Design the 5 L chemical tank of a flying crop sprayer. Datum: ground, under the body's centre; y to the rear.

- **Legs:** 20 mm tubes at y = ±46, axes at x = ±220 where z = 14, leaning inward 20.6°.
- **Hangers on them:** tabs 10 mm wide, level underside at z = 255, reaching in to x = ±97.6 at z = 271. Upright M4 bolts at x = ±110, each tightened on an aluminium sleeve, 6 mm outside and 33 mm long.
- **Battery tray on top:** z = 292, M4 at (±78, ±46). Straps 20 mm wide pass under it, up to 2.4 mm deep: two across at y = ±74, within x = ±50, and one lengthwise at x = 0, within y = ±99.
- **Pump, hung ports down:** foot at z = 245, M4 at (±21, 16) and (±21, 120); 52 mm wide, from y = 11 to 125. Driver and hoses come from below.
- **Filler neck:** 62 mm spigot, 75 mm flange, in front of the body, which ends at y = -140.
- **Outlet neck:** 25 mm spigot, 44 mm flange; neck and pipes take 48 mm below the tank and must stay 60 mm above ground.

The level must be readable and sloshing damped. 300 a year.

A closed body this deep and hollow suits rotomoulding, whose tool is affordable at 300 a year. Natural HDPE stands the chemicals and shows the level through its 3 mm wall; marks for 3, 4 and 5 L are engraved in the rear.

The hull is 270 mm long and 250 mm wide at its waist, and narrows upward with the legs. A nose carries the filler forward, clear of the body. A sump at z = 123 gathers the last liquid at the outlet.

The pump hangs in a bay 70 mm wide at its roof, open below and to the rear. The bay also parts the lower liquid at the rear, which damps sloshing.

At each hanger, pockets above and below leave a shelf from z = 222 to 255. The bolts lie there in open grooves, so they never pierce the wet wall. Tray and pump screw into threaded inserts in blind seats, with a wide recess for each insert's head; a spare seat is on top.

The part in CadQuery (millimetres):

```python
"""Tank."""

import math
import cadquery as cq

RAMP = 30
LEG_Y = 46
TANK_WALL, TANK_R = 3, 8
TANK_BOTTOM, TANK_KNEE, TANK_WAIST, TANK_SEAT, TANK_TOP = 138, 190, 222, 255, 292
TANK_SECTION = [(53, TANK_BOTTOM), (126, TANK_WAIST), (116, TANK_SEAT + 2), (104, TANK_TOP)]
TANK_Y, TANK_FACE, TANK_SIDE, TANK_KEEL = 135, 80, 84, 115  # half length; half width of the ends; half lengths of side and bottom
CHANNEL_W, CHANNEL_DEPTH, CHANNEL_SLOPE, NOTCH_W, NOTCH_DEPTH = 102, 8, 0.7, 34, 10
BOSS_D, BOSS_H, BOSS_Y = 28, 5, 108  # with a spare insert
BAY_W, BAY_FRONT, BAY_ROOF, BAY_DRAFT, BAY_R = 70, -35, 245, 1.5, 6  # the pump's bay, which also parts the liquid as a baffle
LEVELS, TICK_X, TICK_RUN, TICK_W, TICK_DEPTH, TICK_SAW = (233, 251, 267), -57, 12, 2, 0.5, 63  # marks for 3, 4 and 5 L, engraved in the rear face
NOSE_R, NOSE_CHIN, NOSE_TOP, NOSE_BACK = 49, 260, 300, -122
FILLER_Y = -195
FILLER_Z = 290
FILLER_LEAN = 15
FILLER_HOLE = 62
TANK_BLEND = 4
SUMP_Y, SUMP_D, SUMP_Z, SUMP_TOP_D, SUMP_TOP, SUMP_R = -88, 56, 123, 68, 133, 6
OUTLET_HOLE = 25
BOLT_X, BOLT_SLOT, POCKET_X, POCKET_W, POCKET_FLARE = 110, 7, 99, 30, 8
TAB_POCKET_X = 97  # the wall stays clear of the clamps' tabs on the widest tank
INSERT_D = 5
INSERT_HOLE = 10
INSERT_HEAD_T = 0.8
INSERT_RECESS = 8.5
TRAY_SCREWS = [(x, y) for x in (-78, 78) for y in (-LEG_Y, LEG_Y)]
PUMP_Y = 92
PUMP_HOLES = [(x, y) for x in (-28, 76) for y in (-21, 21)]  # clear of head and motor
PUMP_SCREWS = [(y, PUMP_Y - x) for x, y in PUMP_HOLES]
LEGS = [cq.Location((0, 0, 0), (0, 0, 1), turn) * cq.Location((0, y, 0)) for turn in (0, 180) for y in (-LEG_Y, LEG_Y)]
FILLER = cq.Location((0, FILLER_Y, FILLER_Z), (1, 0, 0), FILLER_LEAN)
OUTLET = cq.Location((0, SUMP_Y, SUMP_Z))


def swollen(body, amount):
    """The body with its faces moved out by amount, its edges rounded."""
    shells = body.solids().val().shell([], amount).Shells()
    pick = max if amount > 0 else min
    return cq.Workplane(obj=cq.Solid.makeSolid(pick(shells, key=lambda s: s.Area())))


def blended(body, before, tool, radius):
    """The body with those edges rounded that neither the form before nor the tool had."""
    old = before.edges().vals() + tool.edges().vals()
    new = cq.Compound.makeCompound(body.edges().vals()).cut(*old).Edges()
    return body.newObject(new).fillet(radius)


def placed(body, places):
    """Copies of the body at those places."""
    return cq.Workplane().newObject([body.val().moved(place) for place in places])


def rounded(corners, radius, grow):
    """The convex body through those corners, its edges rounded and its faces moved out by grow."""
    points = [cq.Vector(*p) for p in corners]
    core = cq.Workplane().box(1000, 1000, 1000)
    normals = []
    for a in points:
        for b in points:
            for c in points:
                normal = (b - a).cross(c - a)
                if normal.Length < 1e-6:
                    continue
                normal = normal.normalized()
                if any((p - a).dot(normal) > 1e-6 for p in points) or any((normal - n).Length < 1e-6 for n in normals):
                    continue
                normals.append(normal)
                plane = cq.Plane(origin=a - normal * radius, normal=normal)
                core = core.cut(cq.Workplane(plane).rect(4000, 4000).extrude(2000))
    return swollen(core, radius + grow)


def tank_hull(inset):
    (keel_x, _), (waist_x, _), *upper = TANK_SECTION
    corner = (TANK_Y - TANK_SIDE) / (waist_x - TANK_FACE)
    quarter = [(keel_x, TANK_KEEL, TANK_BOTTOM), (TANK_FACE, TANK_Y, TANK_KNEE), (TANK_FACE, TANK_Y, TANK_TOP), (waist_x, TANK_SIDE, TANK_WAIST),
               *((x, TANK_SIDE + (waist_x - x) * corner, z) for x, z in upper)]
    return rounded([(u * x, v * y, z) for x, y, z in quarter for u in (-1, 1) for v in (-1, 1)], TANK_R, -inset)


def tank_nose(inset):
    tip = FILLER_Y - NOSE_R
    slope = math.tan(math.radians(FILLER_LEAN))
    chin = (NOSE_CHIN - TANK_KNEE - 6) / (tip + TANK_Y)
    back = NOSE_BACK + 20
    outline = [(tip - 10, NOSE_CHIN - 10 * chin), (back, NOSE_CHIN + (back - tip) * chin), (back, NOSE_TOP - 20), (NOSE_BACK, NOSE_TOP),
               (FILLER_Y + (NOSE_TOP - FILLER_Z) / slope, NOSE_TOP), (tip - 10, FILLER_Z - (NOSE_R + 10) * slope)]
    width = 2 * (NOSE_R - TANK_R)
    nose = (
        cq.Workplane("YZ")
        .polyline(outline).close()
        .offset2D(-TANK_R, "intersection")
        .extrude(NOSE_R, both=True)
        .intersect(cq.Workplane().slot2D(2 * abs(FILLER_Y) + width, width, 90).extrude(NOSE_TOP))
    )
    return swollen(nose, TANK_R - inset)


def tank_sump(inset):
    sump = (
        cq.Workplane("XZ", origin=(0, SUMP_Y, 0))
        .polyline([(0, SUMP_Z), (SUMP_D / 2, SUMP_Z), (SUMP_TOP_D / 2, SUMP_TOP), (SUMP_TOP_D / 2, TANK_KNEE), (0, TANK_KNEE)]).close()
        .revolve(360, (0, 0, 0), (0, 1, 0))
        .edges("%CIRCLE").filter(lambda e: e.Center().z < SUMP_TOP + 1)
        .fillet(SUMP_R)
    )
    return swollen(sump, -inset) if inset else sump


def tank_pocket(level, way, inset):
    """Recess for a clamp's tab (way 1) or a bolt's head (way -1), on the +x side."""
    wall = TAB_POCKET_X if way > 0 else POCKET_X
    return (
        cq.Workplane(origin=(wall - inset + POCKET_X / 2, 0, level - way * inset))
        .rect(POCKET_X, POCKET_W + 2 * inset)
        .workplane(offset=way * (100 + inset))
        .center(-POCKET_FLARE, 0)
        .rect(POCKET_X, POCKET_W + 2 * (POCKET_FLARE + inset))
        .loft(ruled=True)
        .edges().fillet(4 + inset)
    )


def insert_seat(inset):  # blind
    # flared recess for the head
    recess = cq.Solid.makeCone(INSERT_RECESS / 2, INSERT_RECESS / 2 + 2 * INSERT_HEAD_T / math.tan(math.radians(RAMP)), 2 * INSERT_HEAD_T,
                               cq.Vector(0, 0, -INSERT_HEAD_T))
    seat = cq.Workplane().cylinder(2 * INSERT_HOLE, INSERT_D / 2).union(recess)
    return swollen(seat, inset) if inset else seat


def tank_channel(width, depth, inset):
    """A trough along the top, open to the rear; width is that of its floor."""
    return rounded([(u * (width / 2 + rise * CHANNEL_SLOPE), y, TANK_TOP - depth + rise) for rise in (0, 30) for u in (-1, 1) for y in (NOSE_BACK + 14 + depth * 2 - rise, 2 * TANK_Y)], 6, inset)


def tank_bay(inset):
    deep = BAY_ROOF - SUMP_Z
    flare = deep * math.tan(math.radians(BAY_DRAFT))
    return rounded([(u * (BAY_W / 2 + k * flare), y, BAY_ROOF - k * deep) for k in (0, 1) for u in (-1, 1) for y in (BAY_FRONT - k * flare, 2 * TANK_Y)], BAY_R, inset)


BOSS_TOP = TANK_TOP - CHANNEL_DEPTH - NOTCH_DEPTH + BOSS_H
INSERTS = [*(cq.Location((x, y, TANK_TOP)) for x, y in TRAY_SCREWS),
           *(cq.Location((x, y, BAY_ROOF), (1, 0, 0), 180) for x, y in PUMP_SCREWS),
           cq.Location((0, BOSS_Y, BOSS_TOP))]


def tank_form(inset):
    """The tank as a solid, that far inside its skin."""
    form = tank_hull(inset)
    for width, depth in ((CHANNEL_W, CHANNEL_DEPTH), (NOTCH_W, CHANNEL_DEPTH + NOTCH_DEPTH)):
        channel = tank_channel(width, depth, inset)
        body = form.cut(channel)
        form = body if inset else blended(body, form, channel, TANK_BLEND)

    boss_r = BOSS_D / 2 - 0.4 * inset
    form = form.union(cq.Workplane(obj=cq.Solid.makeCone(boss_r, boss_r - BOSS_H, BOSS_H, cq.Vector(0, BOSS_Y, BOSS_TOP - inset - BOSS_H))))

    bay = tank_bay(inset)
    form = blended(form.cut(bay), form, bay, BAY_R - inset)
    for part in (tank_nose(inset), tank_sump(inset)):
        form = blended(form.union(part), form, part, TANK_BLEND + inset)
    for level, way in ((TANK_SEAT, 1), (TANK_WAIST, -1)):
        pockets = placed(tank_pocket(level, way, inset), LEGS)
        form = blended(form.cut(pockets), form, pockets, TANK_BLEND - inset)

    grooves = (  # the bolts lie in open grooves
        cq.Workplane(origin=(0, 0, TANK_WAIST - 1))
        .rarray(2 * (BOLT_X + 20), 2 * LEG_Y, 2, 2)
        .slot2D(40 + BOLT_SLOT + 2 * inset, BOLT_SLOT + 2 * inset)
        .extrude(TANK_SEAT - TANK_WAIST + 2)
    )
    return form.cut(grooves).cut(placed(insert_seat(inset), INSERTS))


tank = (
    tank_form(0)
    .cut(tank_form(TANK_WALL))
    .cut(cq.Workplane(cq.Plane(FILLER)).cylinder(4 * TANK_WALL, FILLER_HOLE / 2))
    .cut(cq.Workplane(cq.Plane(OUTLET)).cylinder(4 * TANK_WALL, OUTLET_HOLE / 2))
)
for z in LEVELS:
    tank = tank.cut(
        cq.Workplane(origin=(TICK_X, TANK_Y + TICK_SAW / 2 - TICK_DEPTH, z))
        .slot2D(TICK_RUN + TICK_SAW, TICK_SAW)
        .extrude(TICK_W / 2, both=True)
    )

result = tank
```
